A robot carries its electronics on four steel decks, and one common mounting piece must let any deck take any of three loads: a control board, a small computer, or a row of three relay-sized units. With the middle of the load as datum, board and computer have M4 screws at ±65 and ±40 mm, and the board two more at 0 and ±40. The three units sit at a pitch of 50 mm, each with screws at ±40. Screw tips reach up to 4.5 mm below the mounting face. The deck offers four M4 threads, at −15 and +39 mm along and ±25 across. A post's surface stands 81.5 mm along from the middle. Loads stay under 1 kg. The yearly number is 1,200.

One hole pattern for three loads means that the shop cuts one piece and a technician can swap units between decks. It is a flat plate of 5052-H32, 146 × 100 mm with 6 mm corners, laser-cut, countersunk and tapped.

The thickness of 5 mm follows from the screws: tips of up to 4.5 mm end inside the plate, so it lies flat on the deck, and the M4 threads still get about six turns. Ten tapped holes cover all three patterns, because the board's two middle screws share the holes of the middle unit.

The four screws that hold the plate down are countersunk, so that a unit's foot can stand over them. The long side ends 73 mm from the middle, 8.5 mm short of the post. Aluminium, anodised, keeps four such plates light.

CAD program (CadQuery, mm):

```python
"""Deck tray. Takes the control board, the computer, or three units."""

import cadquery as cq

TRAY_T = 5
DECK_TRAY = (146, 100)
DECK_TRAY_SCREWS = [(x, y) for x in (-15, 39) for y in (-25, 25)]
UNIT_PITCH = 50
UNIT_SCREWS = 80
BOARD_SCREWS = (130, 80)
CLEAR = {3: 3.4, 4: 4.5, 5: 5.5, 6: 6.6, 8: 9, 10: 11}
SIDES = (1, -1)
CORNERS = [(1, -1), (-1, -1), (1, 1), (-1, 1)]


def grid(w, h, x=0, y=0):
    return [(x + s * w / 2, y + t * h / 2) for s, t in CORNERS]


UNIT_FEET = [(k * UNIT_PITCH, s * UNIT_SCREWS / 2) for k in (-1, 0, 1) for s in SIDES]

tray = (
    cq.Workplane("XY")
    .box(*DECK_TRAY, TRAY_T, centered=(True, True, False))
    .edges("|Z")
    .fillet(6)
    .faces(">Z")
    .workplane(origin=(0, 0, TRAY_T))
    .pushPoints(DECK_TRAY_SCREWS)
    .cskHole(CLEAR[4], 2 * 1.12 * 4, 90)
    .pushPoints(grid(*BOARD_SCREWS) + UNIT_FEET)
    .hole(4)
)

result = tray
```
